Please design the end fitting for a 6 mm ground guide rod. Four are used per unit, so 16,000 a year.

The rod ends 0.2 mm inside the inner face of a 1.21 mm stainless end wall, and must be held there without shake. The opening in the wall is set: a 10.5 mm round with three slots, 120° apart, each 3.4 mm wide at the round, 2.5 mm at its end, and reaching 7.7 mm from the centre. The rod slides in through this opening first; the fitting follows from outside and must hold by itself, yet come out again for service.

In a collision the rod pushes sideways with up to 96 N. Outside the wall 5 mm are free, inside 6 mm. The surroundings are laboratory air with solvent drips.

The slots in the wall suggest a twist lock, which saves screws on every rod end. I mould it in acetal: it slides on steel, springs back and stands the solvents.

A 10.38 mm body centres in the round. Three lugs, 7.5 mm from the axis, pass the slots and turn 60° behind the sheet. They have 30° ramps, 0.2 mm high, to ride up on the steel. Three pips, also 0.2 mm high, stand under the head; at the end of the turn they drop into the empty slots and keep the fitting from turning back.

The socket is 5.92 mm, 0.08 under the rod, so the rod sits tight in the fitting. Less the bore's lead-in and a 0.4 mm chamfer on the rod, 2.9 mm engage: 96 / (6 × 2.9) = 5.5 MPa, low for acetal. The 1.8 mm triangular head shows whether it is turned home, and has three separate kite-shaped pockets, 0.9 mm deep, for a key with three prongs.

With a plain body the fitting itself would shake in the wall: by 0.12 mm across, as the body is 10.38 mm in a 10.5 mm round, and by 0.1 mm along the axis, as head and lugs stand 1.31 mm apart on a 1.21 mm sheet. So the body has three ribs that reach a 10.6 mm circle, one between the head and each lug, 2 mm wide with rounded flanks. They go in through the slots and wedge in the round as the fitting turns, each squeezed by 0.05 mm, which leaves no play across.

Their grip also holds it along the axis. 0.05 mm on a radius of 5.3 mm, at 2,700 MPa for acetal, gives 25 MPa at a rib's crown and 17 MPa on average, over 1.4 × 1.2 mm: about 28 N a rib. At a friction of 0.2 the three hold 17 N, and still 8 N when creep has halved it; what slides on the rod drags at it with about 3 N.

The model, in build123d:

```python
"""Rod holder. Socket for a rod's end (+z). It passes the end plate from outside; turned, its lugs ride up their ramps behind the sheet, its ribs wedge in the round, and three pips drop into the keyhole."""

import math
from build123d import *

SHEET = 1.21
PRESS = 0.08
ROD_D = 6
HOLDER_TRIANGLE, HOLDER_HEAD, HOLDER_H, HOLDER_D, HOLDER_LUG_R = 10.4, 1.8, 4, 10.4, 7.5  # the head's circumradius and thickness; the socket's height and outside
HOLDER_CORNERS, HOLDER_TURN, HOLDER_PLAY = (180, 300, 60), 60, 0.05  # it locks by a sixth of a turn
HOLDER_PIP, HOLDER_RAMP = 0.2, 0.2  # the height of its pips, and of the 30 degree lead-in under its lugs
HOLDER_RIB_REACH, HOLDER_RIB_D = 10.6, 5  # the circle that its ribs reach, to wedge in the round; their own diameter, of which a strip 2 wide stands out of the body
CUT = Mode.SUBTRACT


def at_z(z):
    return Plane.XY.offset(z)


def polar(r, angle, centre=(0, 0)):
    return centre[0] + r * math.cos(math.radians(angle)), centre[1] + r * math.sin(math.radians(angle))


def outline(*corners, mode=Mode.ADD):
    """A polygon; a corner with a third number is rounded by it."""
    face = Face(Wire.make_polygon([c[:2] for c in corners]))
    for c in corners:
        if len(c) > 2:
            face = face.fillet_2d(c[2], [face.vertices().sort_by_distance(c[:2])[0]])
    add(face if face.normal_at().Z > 0 else -face, mode=mode)


def spokes(angles, *corners, mode=Mode.ADD):
    """One outline, drawn on +x, turned to each of the angles."""
    for angle in angles:
        outline(*[(*polar(y, angle + 90, polar(x, angle)), *r) for x, y, *r in corners], mode=mode)


def pins(plane, places, d, length, draft=0, mode=Mode.ADD):
    """Round bosses or holes from a plane; draft narrows them away from it."""
    end = d / 2 - abs(length) * math.tan(math.radians(draft))
    for place in places:
        seat = Plane(plane.from_local_coords(place), plane.x_dir, plane.z_dir * math.copysign(1, length))
        add(Solid.make_cone(d / 2, end, abs(length), seat) if draft else Solid.make_cylinder(d / 2, abs(length), seat), mode=mode)


def lead_in(plane, places, d, depth=0.4):
    """A chamfer at the mouths of holes that run from a plane the way of depth."""
    pins(plane, places, d + 2 * abs(depth), depth, 45, CUT)


HOLDER_SEAT = -SHEET - HOLDER_PLAY  # the underside of its head

centre, outer = [(0, 0)], HOLDER_SEAT - HOLDER_HEAD
with BuildPart() as holder:
    with BuildSketch(at_z(HOLDER_SEAT)):
        outline(*[(*polar(HOLDER_TRIANGLE, a), 1) for a in HOLDER_CORNERS])
    extrude(amount=-HOLDER_HEAD)
    pins(at_z(HOLDER_SEAT), centre, HOLDER_D - 0.02, -HOLDER_SEAT)
    pins(Plane.XY, centre, HOLDER_D - 0.02, HOLDER_H, 3)
    with BuildSketch(at_z(HOLDER_PLAY + HOLDER_RAMP)) as lugs:
        spokes([a + HOLDER_TURN for a in HOLDER_CORNERS], (4, -1.6), (HOLDER_LUG_R, -1.05, 0.4), (HOLDER_LUG_R, 1.05, 0.4), (4, 1.6))
    extrude(amount=2 - HOLDER_RAMP)
    extrude(lugs.sketch, amount=-HOLDER_RAMP, taper=60)
    # ribs from the head into the lugs
    pins(at_z(HOLDER_SEAT), [polar((HOLDER_RIB_REACH - HOLDER_RIB_D) / 2, a + HOLDER_TURN) for a in HOLDER_CORNERS], HOLDER_RIB_D, HOLDER_PLAY + HOLDER_RAMP - HOLDER_SEAT)
    pins(at_z(HOLDER_SEAT), [polar(6.5, a) for a in HOLDER_CORNERS], 2.2, HOLDER_PIP, 55)
    with BuildSketch(at_z(outer)):
        spokes(HOLDER_CORNERS, (1, 0, 0.4), (2.7, -3, 0.4), (7.8, 0, 0.4), (2.7, 3, 0.4))
    extrude(amount=0.9, mode=CUT)
    pins(at_z(HOLDER_H), centre, ROD_D - PRESS, -HOLDER_H - 0.2, mode=CUT)
    lead_in(at_z(HOLDER_H), centre, ROD_D - PRESS, -0.5)

result = holder.part
```
